- Carries a short gear shaft through the wall of an oil-filled gear room, so that shaft and bearings go in as one unit.
- Datum: the crossing of the gear axes. z runs outward along the shaft.
- Shaft: 15 mm journals from a shoulder at z = 24, with a spacer sleeve 18 mm across and 30 mm long between the bearings' inner rings, on which the lip seal runs; a belt pulley starts at z = 68 with a collar 18 mm across, and widens to 48 mm at z = 70.
- Bought parts to house: two bearings 15 × 28 × 7 mm, a lip seal 18 × 26 × 6 mm, and a 20 × 28 mm shim of about 0.5 mm behind each outer ring.
- Wall: bore 44 mm from z = 45 to 63, then a recess 64 mm across up to z = 68, with three M4 threads on a 56 mm circle.
- A mating gear fills the room up to z = 19.
- Loads: 150 N at the teeth, 200 N belt pull at z = 78; 3,900 rpm.
- 800 a year.

The bearings should stand as far apart as the shaft allows, because gear and belt both pull outside them. Their seats open at z = 24 and z = 68, the two ends of the part. Each seat is about half a millimetre deeper than its bearing, so shims of picked thickness set gear mesh and end float.

Between them lies the seal's seat, which keeps oil from the outer bearing and the belt. An O-ring groove at z = 57 seals the outside in the 44 mm bore. Further in, the body narrows to 36 mm, which leaves 4 mm of wall round the inner bearing. It ends 5 mm short of the mating gear.

The 5 mm flange fills the recess flush and takes three screws.

Everything is round, so it is turned from 6061-T6 bar. The loads are low, and aluminium keeps the moving wrist light.

CAD program (FreeCAD, mm):

```python
"""Pinion cartridge."""

import math

import FreeCAD as App
import Part
from FreeCAD import Vector

CLEAR = {3: 3.4, 4: 4.5, 5: 5.5, 6: 6.6, 8: 9, 10: 11, 12: 13.5, 16: 17.5, 20: 22}
SLIP = 0.04
SEAT = 0.02  # onto the seat of an outer ring that slides in, H7
CORD_GROOVE = (1.5, 2.7)


def ring(z, circle, count, start=0):
    """Evenly spaced places on a pitch circle."""
    angles = [math.radians(start + 360 * k / count) for k in range(count)]
    return [Vector(circle / 2 * math.cos(a), circle / 2 * math.sin(a), z) for a in angles]


CHEEK_OUT = 68
CARTRIDGE_D, CARTRIDGE_FLANGE, CARTRIDGE_T, PINION_SEAT = 44, 64, 5, 24
CARTRIDGE_HOLES = ring(CHEEK_OUT, 56, 3)
PINION_SHIM, END_FLOAT = (20, 27.9, 0.5), 0.05  # the shims under the outer rings are picked to set the mesh and the end float
PINION_STEP = 7 + PINION_SHIM[2]
PINION_SEAL = (18, 26, 6)
PINION_SEAL_END = PINION_SEAT + PINION_STEP + 1 + PINION_SEAL[2]
PINION_BORE = [(14 + SEAT / 2, CHEEK_OUT, -0.4), (14 + SEAT / 2, CHEEK_OUT - PINION_STEP - END_FLOAT), (12, CHEEK_OUT - PINION_STEP - END_FLOAT), (12, PINION_SEAL_END),
               (PINION_SEAL[1] / 2, PINION_SEAL_END), (PINION_SEAL[1] / 2, PINION_SEAT + PINION_STEP, -0.3), (14 + SEAT / 2, PINION_SEAT + PINION_STEP), (14 + SEAT / 2, PINION_SEAT, -0.4)]
CARTRIDGE_PROFILE = [(18, PINION_SEAT, -1), (18, 42), ((CARTRIDGE_D - SLIP) / 2, 46), ((CARTRIDGE_D - SLIP) / 2, CHEEK_OUT - CARTRIDGE_T), (CARTRIDGE_FLANGE / 2 - 0.3, CHEEK_OUT - CARTRIDGE_T, -0.4),
                     (CARTRIDGE_FLANGE / 2 - 0.3, CHEEK_OUT, -0.4), *PINION_BORE]
CARTRIDGE_CORD = (CARTRIDGE_D, 57)


def outline(points):
    """A closed face in the xz plane. A third number, negative, chamfers that corner."""
    places = [Vector(p[0], 0, p[1]) for p in points]
    corners = []
    for i, p in enumerate(points):
        if len(p) > 2:
            for neighbour in (places[i - 1], places[(i + 1) % len(places)]):
                along = neighbour - places[i]
                corners.append(places[i] + along * (abs(p[2]) / along.Length))
        else:
            corners.append(places[i])
    return Part.Face(Part.makePolygon([*corners, corners[0]]))


def turned(profile):
    """Revolves a profile of (radius, z)."""
    return outline(profile).revolve(Vector(0, 0, 0), Vector(0, 0, 1), 360)


def drilled(shape, places, d, depth):
    return shape.cut([Part.makeCylinder(d / 2, depth, p, Vector(0, 0, -1)) for p in places])


def grooved(shape, r, z0, z1):
    """A groove round the z axis, down to the radius r."""
    return shape.cut(turned([(r, z0), (r + 3, z0), (r + 3, z1), (r, z1)]))


def cord_groove(bore, z):
    depth, width = CORD_GROOVE
    return bore / 2 - depth, z - width / 2, z + width / 2


cartridge = turned(CARTRIDGE_PROFILE)
cartridge = grooved(cartridge, *cord_groove(*CARTRIDGE_CORD))
cartridge = drilled(cartridge, CARTRIDGE_HOLES, CLEAR[4], CARTRIDGE_T)

result = cartridge
Part.show(result)
```
